A conical poppet on this seat sets the pressure of a hydraulic valve. Datum: the bonnet's nose, a ring of 15.2 to 18 mm diameter that backs up the seat; distances run inward.
- Sleeve: 18 mm bore from 8.5 to 15.3, to be sealed.
- Spool: must stop on the seat at 15.
- Main spring: 12.5 mm outside diameter, needs its face at 5.
- Adjusting screw: its head, 13.9 mm over an 8.3 mm pocket, must stop on the seat at -6, inside the bonnet's 14 mm bore.
- Poppet: 90° cone, 8.95 mm collar to be guided. Its spring gives up to 115 N, or 8% less; the poppet must still hold 250 bar.
- Up to 1 L/min past the poppet must reach the space round the seat, between the bonnet's nose and the sleeve.
- 276 bar more on the main spring's side than at the poppet; mineral oil, -20 to 70 °C.
- Yearly quantity 2,000.

One piece guides the poppet, plugs the sleeve and stops both spool and screw, so these positions depend on a single turned part. It is 100Cr6, hardened, with guide bore and rim ground and the face round the seat's edge lapped.

The poppet closes a 2.3 mm hole, 4.15 mm². A spring 8% weak gives 106 N, which still holds 255 bar. Behind the edge the hole narrows to 1.4 mm to damp the poppet. The 9 mm guide bore runs right up to the seat's face, which keeps the cone on the hole's axis, and two 1.5 mm vents let the oil out just before the face.

A 13.4 mm skirt reaches to -6 and takes the screw's head. On the other side a 12.8 mm pocket holds the main spring, and its rim at 15 stops the spool. The web between is 2.5 mm thick. An O-ring groove 15.6 mm in diameter lies inside the sleeve's bore, with room for a back-up ring.

The model, in build123d:

```python
"""Seat."""

from math import radians, tan
from build123d import *

POINT = 140  # angle of the drills' points
BREAK = 0.3
LAND_D = 27
HOUSING_HEX = 12
HOUSING_L = 17
VENTS = 2
BORE_RELIEF = (16.6, 22, 23.5)
SPOOL_L = 21.5
STROKE = 5
POCKET_D = 12.8
SPOOL_POCKET = 5.5
MAIN_SPRING = {"wire": 1.7, "outer": 12.5, "active_coils": 5, "free_length": 25.4, "fitted_length": 20.5}
SEAT_D, SEAT_PLAY, SEAT_GROOVE, SKIRT_D, SKIRT_L, GUIDE_D = 18, 0.05, (15.6, 10.5, 13.5), 13.4, 6, 9
SEAT_FACE, SEAT_HOLE, SEAT_HOLE_L, DAMPER_D, SEAT_VENT_D, SEAT_VENT_AT = 2.5, 2.3, 1, 1.4, 1.5, 1.65
BONNET_L = 11
SLEEVE_AT = HOUSING_L
SPOOL_AT = SLEEVE_AT + BORE_RELIEF[2] - SPOOL_L
MAIN_SPRING_AT = SPOOL_AT + SPOOL_POCKET - MAIN_SPRING["fitted_length"]
SEAT_AT = BONNET_L - HOUSING_HEX
SEAT_L = SPOOL_AT - STROKE - SEAT_AT
CUT = Mode.SUBTRACT


def point(d):
    """Height of a drill's point."""
    return d / 2 / tan(radians(POINT / 2))


SEAT_SKIRT = [(SKIRT_D - 2 * BREAK, -SKIRT_L), (SKIRT_D, BREAK - SKIRT_L), (SKIRT_D, 0)]


def barrel(d, length, edge=BREAK):
    """A cylinder with both edges broken."""
    return [(d - 2 * edge, 0), (d, edge), (d, length - edge), (d - 2 * edge, length)]


def turn(outline, mode=Mode.ADD):
    """Revolves a half section, closed to the axis."""
    points = dict.fromkeys([(0, outline[0][1]), *[(d / 2, z) for d, z in outline], (0, outline[-1][1])])
    with BuildSketch(Plane.XZ) as half:
        Polygon(*points, align=None)
    add(revolve(half.sketch, Axis.Z, mode=Mode.PRIVATE), mode=mode)


def hole(d, start, end):
    turn([(d, start), (d, end)], CUT)


def drilled(d, depth):
    turn([(d, 0), (d, depth), (0, depth + point(d))], CUT)


def groove(root, start, end):
    with BuildSketch(Plane.XY.offset(start)) as ring:
        Circle(root)
        Circle(root / 2, mode=CUT)
    extrude(ring.sketch, end - start, mode=CUT)


def cross_holes(d, z, count, start=0):
    with Locations((0, 0, z)), PolarLocations(0, count, start):
        Cylinder(d / 2, LAND_D, rotation=(0, 90, 0), align=(Align.CENTER, Align.CENTER, Align.MIN), mode=CUT)


with BuildPart() as seat:
    turn(SEAT_SKIRT + barrel(SEAT_D - SEAT_PLAY, SEAT_L))
    groove(*SEAT_GROOVE)
    hole(GUIDE_D, -SKIRT_L, SEAT_FACE)
    drilled(SEAT_HOLE, SEAT_FACE + SEAT_HOLE_L)
    hole(DAMPER_D, 0, SEAT_L)
    hole(POCKET_D, MAIN_SPRING_AT - SEAT_AT, SEAT_L)
    cross_holes(SEAT_VENT_D, SEAT_VENT_AT, VENTS)

result = seat.part
```
